Each toy has two of these, so we need 400,000 a year: the wheel body that carries a rubber tyre and drives the toy. Datum: the wheel's middle plane on its axle, positive outward, in mm.

The axle is 2 mm steel, knurled where the wheel sits, and the wheel stops at −2 against a step or a gear. The tyre is 18 across and 3.1 wide, with a bore of 14.2 that stretches on from the outer side. It must not creep off inward. A fixed bearing wall stands at +2.7; the tyre must not rub there, as that would brake the toy.

The wheel turns at about 220 rpm indoors. It carries up to 11 N when a child leans on the toy, and a stalled motor puts 51 N mm on the axle.

The wheel must grip its axle without a key, so the hub is as long as the room allows: 4.5 mm, with a 1.92 mm bore pressed on the knurl. PP suits this, as it gives without cracking, and it is cheap to mould in this number.

The rim is 14.6 mm across, which stretches the 14.2 mm tyre by 0.4 mm and holds it. On the inner side a flange, 0.9 mm wide and 16.2 mm across, stops the tyre from creeping inward. The outer edge is bevelled by 0.3 mm so that the tyre slips on.

The hub stands 0.5 mm proud on the outer side. It reaches +2.5, 0.2 mm from the wall, and touches first, so the tyre never rubs. Between hub and rim the wheel is dished to a 1.4 mm web, which keeps the walls even and saves material.

The part in CadQuery (millimetres):

```python
"""Drive wheel."""

import cadquery as cq

PRESS_D = 1.92
WHEEL_W = 4
WHEEL_BOSS = 0.5
RIM_D = 14.6


def turned(points):
    """A profile of (radius, height), revolved about the plane's y axis."""
    return cq.Workplane("XZ").polyline(points).close().revolve(360, (0, 0, 0), (0, 1, 0))


def bore(d, low, high):
    """A shaft's bore, with a lead-in at each end."""
    return turned([(0, low), (d / 2 + 0.15, low), (d / 2, low + 0.25), (d / 2, high - 0.25), (d / 2 + 0.15, high), (0, high)])


d = RIM_D
width = WHEEL_W
bore_d = PRESS_D
flange = 0.8
proud = WHEEL_BOSS

r, w = d / 2, width / 2
rim = [(r + flange, -w), (r + flange, 0.9 - w), (r, 0.9 - w), (r, w - 0.3), (r - 0.3, w)]

result = turned(
    [(0, -w), *rim, (r - 1.3, w), (r - 1.4, 1.4 - w), (2.4, 1.4 - w), (2.3, w + proud), (0, w + proud)]
).cut(bore(bore_d, -w, w + proud))
```
